- The tilting block of a robot's wrist. It carries the tool drive and encloses a greased pair of mitre gears.
- Datum: the wrist centre; x along the tilt axis, tool toward −z.
- Fork around it: 87 mm between its cheeks; its root is 110 mm from the tilt axis.
- Tilt reducer, +x side: output face x = 32, 52 mm across, six M5 threads on 30 mm, and two opposite 6 mm pin holes on 42 mm, midway between threads. Its 72 mm fixed housing reaches in to x = 35.
- Bearing journal, −x side: face x = −42, spigot 42 mm, six screws on 51 mm.
- Tool drive: face z = −60, spigot 40 mm, four M5 at (±34, ±40).
- Tilt ±115°. Beyond that, a fixed 8 mm pin, at 50 mm radius and reaching to x = −35, must stop it. At mid-tilt the pin stands at y = −50, z = 0.
- Peak tilt torque: 74 N m.
- Mist and drips; 300 a year.

The tilt axis and the tool's axis cross here inside a grease chamber, so this is one A356 casting round one core, milled in three set-ups. It is light, where weight counts most.

At 84 mm wide it clears the fork by 1.5 mm on each side. A round body of 59 mm radius grows into a flat foot for the tool drive. The foot's corners swing at 77 mm radius, well short of the fork's root.

The six M5 screws of the reducer go in from inside, through the journal's 42 mm opening, and clamp an 8 mm web. Two diamond pins on 42 mm back them up as a couple: 74 N m / 0.042 m = 1.8 kN each.

The pin runs in a groove 9 mm wide and 8 mm deep, which ends in two seats for 12 mm polyurethane plugs. It touches them 2° past the range, with 1.5 kN at peak torque. Two plugged M8×1 holes serve for greasing.

The part in CadQuery (millimetres):

```python
"""Tilt housing."""

import math
import cadquery as cq

J5_RANGE = (-115, 115)
OVERTRAVEL = 2                           # degrees from a software limit to its stop
NOTCH_W, NOTCH_L, NOTCH_DEEP = 4, 5, 2   # at an axis's zero, a gauge key drops into the notches on both sides of its seam
PITCH = {3: 0.5, 4: 0.7, 5: 0.8, 6: 1, 8: 1.25, 10: 1.5, 12: 1.75, 32: 1.5}
CLEAR = {3: 3.4, 4: 4.5, 5: 5.5, 6: 6.6, 8: 9, 10: 11, 12: 13.5}
PLUG_D = 8
GROOVE_W = 2.7
GROOVE_H = 1.6
TILT_R, TILT_HALF, TILT_TOP, TILT_TOP_HALF, TILT_FOOT, TILT_FOOT_HALF = 59, 42, 62, 46, -60, 48
J5_OUT = 32
J5_PILOT = 72
J5_OUT_D = 52
J5_OUT_PCD = 30
TRUNNION_SPIGOT = 42
TRUNNION_PCD = 51
J5_STOP_R = 50
J5_STOP_D = 8
J5_STOP_DEEP = 8
J5_PAD_D = 12
J5_DOWEL_PCD = 42
TOWER_D = 40
J5_PIN_SHANK, J5_PIN_DEEP = 5, 5


def polar(radius, angle):
    return radius * math.cos(math.radians(angle)), radius * math.sin(math.radians(angle))


def blind_hole(d, depth, core, drilled):
    """A tapped or reamed hole along +z from its mouth, with the drill's point ahead of it."""
    return (
        cq.Workplane("XZ")
        .polyline([(0, 0), (d / 2, 0), (d / 2, depth), (core / 2, depth), (core / 2, drilled), (0, drilled + 0.3 * core)])
        .close()
        .revolve(360, (0, 0, 0), (0, 1, 0))
        .val()
    )


def tapped_hole(d, depth):
    return blind_hole(d, depth, d - PITCH[d], depth + 3 * PITCH[d])


def across(x):
    """The workplane square to the tilt axis at x."""
    return cq.Workplane("YZ", origin=(x, 0, 0))


J5_WEB = 8
J5_PAD_PAST = OVERTRAVEL + math.degrees((J5_STOP_D + J5_PAD_D) / 2 / J5_STOP_R)
J5_PAD_ANGLES = [180 + end + math.copysign(J5_PAD_PAST, end) for end in J5_RANGE]
J5_PADS = [polar(J5_STOP_R, angle) for angle in J5_PAD_ANGLES]

# outside
blocks = (
    across(-TILT_HALF)
    .polyline([
        (-TILT_FOOT_HALF, TILT_FOOT), (TILT_FOOT_HALF, TILT_FOOT), (TILT_TOP_HALF + 2, 20), (TILT_TOP_HALF, TILT_TOP),
        (0, TILT_TOP + 1), (-TILT_TOP_HALF, TILT_TOP), (-TILT_TOP_HALF - 2, 20),
    ])
    .close()
    .extrude(2 * TILT_HALF)
    .edges("|X").edges(">>Z[-2]").fillet(4)
)
housing = across(-TILT_HALF).circle(TILT_R).extrude(2 * TILT_HALF).union(blocks)

# inside
room = across(-27).circle(TILT_R - 11).extrude(27 + J5_OUT - 10).edges("%CIRCLE").fillet(8)
housing = housing.cut(room)

# reducer clearance and J5 pilot
reducer_bore = (
    cq.Workplane("XY")
    .polyline([
        (J5_OUT, 0), (J5_OUT, J5_OUT_D / 2), (J5_OUT + 2 - 0.3, J5_OUT_D / 2), (J5_OUT + 2, J5_OUT_D / 2 + 0.3),
        (J5_OUT + 2, (J5_PILOT + 3) / 2), (TILT_HALF, (J5_PILOT + 3) / 2), (TILT_HALF, 0),
    ])
    .close()
    .revolve(360, (0, 0, 0), (1, 0, 0))
)
housing = housing.cut(reducer_bore)

# J5 bolt seat and bolt holes
housing = housing.cut(across(J5_OUT - J5_WEB - 2).circle((TRUNNION_SPIGOT - 1) / 2).extrude(2))
housing = housing.cut(
    across(J5_OUT - J5_WEB - 2).polarArray(J5_OUT_PCD / 2, 0, 360, 6).circle(CLEAR[5] / 2).extrude(J5_WEB + 2)
)

# trunnion pilot
trunnion_bore = (
    cq.Workplane("XY")
    .polyline([
        (-TILT_HALF, 0), (-TILT_HALF, TRUNNION_SPIGOT / 2 + 0.5), (-TILT_HALF + 0.5, TRUNNION_SPIGOT / 2),
        (-27, TRUNNION_SPIGOT / 2), (-27, 0),
    ])
    .close()
    .revolve(360, (0, 0, 0), (1, 0, 0))
)
housing = housing.cut(trunnion_bore)

# two diamond pins take J5's torque as a couple, and leave the centring to the pilot
dowel = blind_hole(J5_PIN_SHANK, J5_PIN_DEEP, J5_PIN_SHANK - 0.2, J5_PIN_DEEP + 0.55)
housing = housing.cut(
    cq.Workplane("ZY", origin=(J5_OUT, 0, 0))
    .polarArray(J5_DOWEL_PCD / 2, 90 - 30, 360, 2)
    .eachpoint(lambda loc: dowel.moved(loc), useLocalCoordinates=True)
)

# The end of the fork's stop screw runs in the groove between two pads; peak torque puts 1.5 kN on it.
inner, outer = J5_STOP_R - (J5_STOP_D + 1) / 2, J5_STOP_R + (J5_STOP_D + 1) / 2
stop_groove = (
    across(-TILT_HALF)
    .moveTo(*polar(outer, J5_PAD_ANGLES[0]))
    .threePointArc((-outer, 0), polar(outer, J5_PAD_ANGLES[1]))
    .lineTo(*polar(inner, J5_PAD_ANGLES[1]))
    .threePointArc((-inner, 0), polar(inner, J5_PAD_ANGLES[0]))
    .close()
    .extrude(J5_STOP_DEEP)
)
pad_seats = across(-TILT_HALF).pushPoints(J5_PADS).circle(J5_PAD_D / 2).extrude(J5_STOP_DEEP)
housing = housing.cut(stop_groove).cut(pad_seats)

# One half of a zero mark: a notch in the rim of a joint's face
housing = housing.cut(
    across(TILT_HALF - NOTCH_L)
    .center(0, TILT_FOOT + NOTCH_DEEP - NOTCH_W)
    .slot2D(2 * NOTCH_W, NOTCH_W, 90)
    .extrude(NOTCH_L)
)

# wrist grease: inlet and vent
housing = housing.cut(
    cq.Workplane("XZ", origin=(0, TILT_R + 1, 0)).pushPoints([(-14, 0), (8, 0)]).circle(PLUG_D / 2).extrude(12 + 1)
)

# trunnion screws
trunnion_screw = tapped_hole(4, 9)
housing = housing.cut(
    across(-TILT_HALF)
    .polarArray(TRUNNION_PCD / 2, 0, 360, 6)
    .eachpoint(lambda loc: trunnion_screw.moved(loc), useLocalCoordinates=True)
)

# tower pilot, O-ring recess and carrier screws
foot = cq.Workplane("XY", origin=(0, 0, TILT_FOOT))
carrier_screw = tapped_hole(5, 12)
housing = (
    housing
    .cut(foot.circle(TOWER_D / 2).extrude(-TILT_FOOT - 30))
    .cut(foot.circle(TOWER_D / 2 + GROOVE_W).extrude(GROOVE_H))
    .cut(
        foot.rarray(2 * (TILT_HALF - 8), 2 * (TILT_FOOT_HALF - 8), 2, 2)
        .eachpoint(lambda loc: carrier_screw.moved(loc), useLocalCoordinates=True)
    )
)

result = housing
```
